Worn against the skin inside a prosthetic socket, a muscle electrode needs a floor that closes its case and holds three metal contacts in place, 4,000 a year. The case is 18 × 27 mm with 4 mm corners and 1.2 mm walls; the contacts are bars 10 × 3 mm and 2 mm thick with 1.2 mm corners, set 8 mm apart along the case, and each must stand 0.6 mm out toward the skin while its back touches a circuit board of 13.2 × 22.2 mm. Sweat reaches the outside.

Contacts 2 mm thick that stand out by 0.6 mm leave a floor of 1.4 mm, with the board lying flat on its inner face. So the thickness follows from the contacts.

Three windows, each 0.05 mm larger all round than its bar, set the contacts' positions. Bars of plastic 4.9 mm wide remain between them and keep the floor stiff. Left open, the gaps round the contacts would let sweat creep in to the board, so they are filled all round with clear sealing resin, which is not drawn; the contacts' faces are kept free of it. The resin is safe on skin, and thin enough to creep into 0.05 mm. It goes in from the skin's side after the case is welded on, as the weld's shaking could crack it loose. The contacts are bonded to the board with silver-filled epoxy before that, so that no resin gets in behind them.

A lip 1 mm high and 0.9 mm wide runs round the inside. It centres the case's wall with about 0.1 mm to spare, and the board drops in within it.

The piece is injection moulded in ABS, the same as the case, so that the two can be welded ultrasonically without screws in so small a body. Such a weld needs a ridge that melts first: on a flat seat the heat would spread over the wall's whole 1.2 mm, and the joint would take only in places. So a ridge 0.3 mm high and 0.6 mm wide at its foot runs all round under the middle of the case's wall. It is drawn as moulded; the case stands on it until it melts, and the lip already guides the wall by then. The floor parts at the joint with the case, and its outside and its lip have 1° of draft; the windows' walls have none, which a depth of 1.4 mm allows. The windows go straight through, so the mould needs no slides. The floor's outer edge toward the skin is rounded to 0.5 mm, as a sharp one would chafe in a tight socket.

The model, in build123d:

```python
"""Electrode base."""

import math
from build123d import *

PLAY = 0.05  # all round each contact in its window; sealing resin fills it
DRAFT = 1.0
ELECTRODE, ELECTRODE_R, CASE_WALL = (18.0, 27.0, 8.5), 4.0, 1.2
CONTACT, CONTACT_R, CONTACT_PITCH, CONTACT_PROUD = (10.0, 3.0, 2.0), 1.2, 8.0, 0.6
LIP = (0.9, 1.0)
RIDGE = (0.6, 0.3, 0.04)  # melts in the weld with the case: wide at its foot, high, wide at its crest
SKIN_EDGE = 0.5  # radius of the floor's outer edge toward the skin


def turned(point, degrees, about=(0, 0)):
    c, s = math.cos(math.radians(degrees)), math.sin(math.radians(degrees))
    return (about[0] + c * point[0] - s * point[1], about[1] + s * point[0] + c * point[1])


def bearing_of(a, b):
    return math.degrees(math.atan2(b[1] - a[1], b[0] - a[0]))


def belt(*circles):
    """The face inside a belt laid anticlockwise round circles (x, y, r); a negative r is a hollow, 0 a corner."""
    ways = [bearing_of(a, b) - math.degrees(math.acos((a[2] - b[2]) / math.dist(a[:2], b[:2]))) for a, b in zip(circles, circles[1:] + circles[:1])]
    on = lambda c, way: turned((c[2], 0), way, c)
    edges = []
    for k, c in enumerate(circles):
        sweep = (ways[k] - ways[k - 1]) % 360 - 360 * (c[2] < 0)
        if c[2]:
            edges.append(Edge.make_three_point_arc(on(c, ways[k - 1]), on(c, ways[k - 1] + sweep / 2), on(c, ways[k])))
        edges.append(Edge.make_line(on(c, ways[k]), on(circles[(k + 1) % len(circles)], ways[k])))
    return Face(Wire(edges))


def rounded_box(x0, x1, y0, y1, r):
    return belt((x1 - r, y0 + r, r), (x1 - r, y1 - r, r), (x0 + r, y1 - r, r), (x0 + r, y0 + r, r))


def upright(face, z0, z1):
    return Solid.extrude(Plane.XY.offset(z0) * face, (0, 0, z1 - z0))


def drafted(outline, z0, z1, r=0.0):
    """A block with draft that narrows from z0 to z1; outline(inset) gives its plan, r rounds its far edge."""
    slope = math.tan(math.radians(DRAFT))
    block = Solid.make_loft([(Plane.XY.offset(z) * outline(abs(z - z0) * slope)).outer_wire() for z in (z0, z1)], ruled=True)
    return block.fillet(r, block.faces().sort_by(Axis.Z)[-1 if z1 > z0 else 0].edges()) if r else block


def box_plan(size, r, inset=0.0, at=(0, 0)):
    x, y = size[0] / 2 - inset, size[1] / 2 - inset
    return lambda more=0.0: rounded_box(at[0] - x + more, at[0] + x - more, at[1] - y + more, at[1] + y - more, max(r - inset - more, 0.2))


ELECTRODE_FLOOR = CONTACT[2]


def make_lid(plan, z0, z1):
    """A floor with a ridge that welds it to its case and a lip that locates the case; plan(inset) gives the outline's function."""
    foot, high, crest = RIDGE
    with BuildPart() as lid:
        add(drafted(plan(0), z1, z0, SKIN_EDGE))
        for side, mode in ((-1, Mode.ADD), (1, Mode.SUBTRACT)):  # the ridge's outer flank, then its inner one
            rings = [(z1, CASE_WALL / 2 + side * foot / 2), (z1 + high, CASE_WALL / 2 + side * crest / 2)]
            add(Solid.make_loft([(Plane.XY.offset(z) * plan(inset)()).outer_wire() for z, inset in rings], ruled=True), mode=mode)
        add(drafted(plan(CASE_WALL + 0.1), z1, z1 + LIP[1]))
        add(drafted(plan(CASE_WALL + 0.1 + LIP[0]), z1 + LIP[1] + 0.1, z1), mode=Mode.SUBTRACT)
    return lid.part


CONTACTS_Y = [-CONTACT_PITCH, 0, CONTACT_PITCH]

with BuildPart() as base:
    add(make_lid(lambda inset: box_plan(ELECTRODE, ELECTRODE_R, inset), CONTACT_PROUD, ELECTRODE_FLOOR))
    add([upright(box_plan(CONTACT, CONTACT_R, -PLAY, (0, y))(), 0, ELECTRODE_FLOOR + 0.1) for y in CONTACTS_Y], mode=Mode.SUBTRACT)

result = base.part
```
